On both sides of a syringe pump's aluminium block, a sheet tab 1.5 mm thick has to be clamped by hand and freed again to suit other syringe flanges, with no tool and no more than 0.5 N m. The tab lies in a recess 1.65 mm deep, flush with the block's side, and has a slot 4.5 mm wide and 10 mm long; behind it an M4 thread runs 10 mm deep from the recess floor. Filling pulls 40 N at each of four syringes, 24 and 62 mm from the middle, so a tab 80 mm out must resist about 40 × (62 + 24) / 80 = 43 N along its slot, while a centre screw takes the rest. The pump is wiped with 70 % ethanol, and 400 pumps a year need 800 pieces.

Friction has to hold the tab, so what matters is the clamping force that fingers can give. An easy 150 N mm on M4 gives about 150 / (0.2 × 4) = 188 N. With a friction of 0.15 on both faces of the tab, that resists 56 N against the 43 N required.

The head is 11 mm across with twelve shallow flutes for grip, and the fingers need only 150 / 11 = 14 N on each side. Below it a 7 mm neck ends in a flat shoulder, which covers the 4.5 mm slot by 1.25 mm on each side.

The shank is 10 mm long and puts about 8.3 mm of thread into the aluminium, twice its diameter, which suits frequent use. The run-out groove under the head is 1.6 mm long and lies within the tab and its recess, so the shoulder seats fully.

Stainless steel 303 turns easily from bar and stands the ethanol. The flutes are milled afterwards, and the screw is blackened.

The part in build123d (millimetres):

```python
"""Thumbscrew."""

from build123d import *

FLUTES = 12
FLUTE_D = 3
FLUTE_DEPTH = 0.3
THUMB_D = 11
THUMB_BOWL = 7
THUMB_H = 12
THUMB_HOLLOW = (8, 2.5)
THUMB_NECK = [(3.5, 0), (3.5, 3.5)]
THUMB_L = 10
CHAMFER = 0.4
RELIEF = {4: (3, 1.6), 5: (3.9, 1.6), 6: (4.6, 2), 8: (6.6, 2)}
UP, DOWN = (Align.CENTER, Align.CENTER, Align.MIN), (Align.CENTER, Align.CENTER, Align.MAX)


def threaded(d, length):
    return [(d, length - RELIEF[d][1]), RELIEF[d]]


THUMB_STEPS = threaded(4, THUMB_L)


def bore(d, depth):
    Cylinder(d / 2, depth, align=DOWN, mode=Mode.SUBTRACT)


def turned(steps, start=0, chamfers=CHAMFER):
    """A stepped shaft along z, from (diameter, length) pairs."""
    with BuildPart() as shaft:
        for d, length in steps:
            with Locations((0, 0, start)):
                Cylinder(d / 2, length, align=UP)
            start += length
        ends = shaft.edges().filter_by(GeomType.CIRCLE).group_by(Axis.Z)
        chamfer(ends[0] + ends[-1], chamfers)
    return shaft.part


def cup(neck, d, bowl, height, hollow):
    """A fluted, hollow head on a neck of (radius, z) points."""
    with BuildPart() as head:
        with BuildSketch(Plane.XZ):
            with BuildLine():
                Polyline((d / 2, bowl), (d / 2, height), (0, height), (0, 0), *neck)
                TangentArc((d / 2, bowl), neck[-1], tangent=(0, -1))
            make_face()
        revolve()
        with Locations((0, 0, height)):
            bore(*hollow)
            with PolarLocations((d + FLUTE_D) / 2 - FLUTE_DEPTH, FLUTES):
                bore(FLUTE_D, height)
    return head.part


with BuildPart() as screw:
    add(cup(THUMB_NECK, THUMB_D, THUMB_BOWL, THUMB_H, THUMB_HOLLOW))
    add(turned(THUMB_STEPS + [(4, 1)], -THUMB_L))

result = screw.part
```
